This ring seals a soft PFA tube, 1.59 mm outside within 0.025 mm, against the flat floor of a valve port. The tube's end sits flush on the floor, which is the datum.

Above it comes a nut with a 5 mm nose and a conical seat: 4.1 mm at the mouth, 10° half angle, running into a 2.5 mm hole that ends 5.3 mm from the mouth. The nut pushes with 315 N. For enough thread to engage, its nose must finish within 1.5 mm of the floor, without bottoming on your part.

The port's thread crests leave 5.36 mm to pass through. Dilute nitric and hydrochloric acid touch the sealing face, at up to 60 °C. Aim for a 10 N pull on the tube. The ring must slide on by hand and stay on after its first tightening. We use 1,000 a year.

A soft tube has to be held over a length, not at an edge, so I make a slender cone, 5.5 mm long overall. Its half angle is 9.3° against the seat's 10°: the 2.7 mm tip closes first and sets into the tube, then the rest bears. The nut touches with its nose 1.53 mm up and needs about 0.5 mm more, which ends just clear of the 0.8 mm rim.

The rim is 5 mm across, to pass the thread crests. The flat face under it carries 315/15.3 = 21 MPa, and the section at the nut's mouth 28 MPa. PTFE would flow there; PCTFE holds when cold and resists the acids. Warm creep needs a test. I expect the thinnest tube to miss the 10 N pull.

The 1.6 mm bore slides on by hand, with a light push on the thickest tube. Face, bore and taper are turned from rod in one chucking, so the face is square to the bore.

The part in build123d (millimetres):

```python
"""Ferrule. Sealing face on z = 0, taper up."""

from math import radians, tan
from build123d import *

EDGE = 0.15
RIM_D, RIM_L = 5, 0.8
TIP_D, TAPER_ANGLE = 2.7, 9.3  # a little sharper than the seat: the tip closes first, then the whole cone bears
FERRULE_L = 5.5
ROOT_D = TIP_D + 2 * (FERRULE_L - RIM_L) * tan(radians(TAPER_ANGLE))
FERRULE_BORE = 1.6  # pin-gauged to 0.03 over; once swaged, the tip keeps about 1.53 and sits in a waist of the tube

with BuildPart() as ferrule:
    with BuildSketch(Plane.XZ) as section:
        Polygon((0, 0), (RIM_D / 2, 0), (RIM_D / 2, RIM_L),  # rim
                (ROOT_D / 2, RIM_L), (TIP_D / 2, FERRULE_L), (0, FERRULE_L), align=None)  # cone
        chamfer(section.vertices().group_by(Axis.Y)[0].sort_by(Axis.X)[-1], EDGE)
    revolve(axis=Axis.Z)
    Hole(FERRULE_BORE / 2)

result = ferrule.part
```
